Under a drone's equipment tray, two bars hold up a vibration-damped camera mount with a payload of 1.5 kg, which weighs 56 N at 3.8 g. Each bar hangs on two M3 standoffs, 5.5 mm across flats and 116 mm apart, and carries two rubber balls, 84 mm apart on the same line and centred between them; a ball buttons into a 3 mm thick edge with its 7 mm neck. The bars lie 98 mm apart, centre to centre, and the camera, 78 mm wide, hangs midway between them and reaches below them. The yearly need is 200 bars.

Each ball presses on its bar with 14 N, 16 mm inboard of a standoff. That bends the bar with 0.22 N m, constant from ball to ball.

The rubber's groove fixes the thickness at 3 mm, so strength has to come from the width. I take 16 mm. At a ball's hole 9 mm of that remains, and the stress is 224 / 13.5 = 17 MPa, which is little for phenolic laminate. The width also sets the gap to the camera: (98 - 16 - 78) / 2 = 2 mm on each side. How far the balls let the camera sway isn't known, and has to be measured before the bars are ordered; if 2 mm is too little, a 12 mm bar leaves 4 mm, at 224 / 7.5 = 30 MPa. The laminate is also stiff, and light beside metal, and it routes cleanly from sheet without a tool of its own.

The ball holes are 7 mm, a plain fit on the neck, and the standoff holes are 3.4 mm. Full round ends bring the length to 132 mm and leave 6.3 mm of material outside each screw hole. The bar is symmetric, so it can't be fitted the wrong way round.

The part in build123d (millimetres):

```python
"""Camera bar."""

from build123d import *

DAMPERS = (98, 84)
DAMPER_NECK = 7
CAMERA_PLATE_T = 3
HANGERS = (DAMPERS[0], 116)
BAR_W = 16


def flat(shape, thickness):
    """A flat piece that lies about z = 0."""
    with BuildPart() as sheet:
        extrude(shape.moved(Pos(0, 0, -thickness / 2)), thickness, dir=(0, 0, 1))
    return sheet.part


with BuildSketch() as bar:
    SlotOverall(HANGERS[1] + BAR_W, BAR_W, rotation=90)
    with GridLocations(0, DAMPERS[1], 1, 2):
        Circle(DAMPER_NECK / 2, mode=Mode.SUBTRACT)
    with GridLocations(0, HANGERS[1], 1, 2):
        Circle(1.7, mode=Mode.SUBTRACT)

result = flat(bar.sketch, CAMERA_PLATE_T)
```
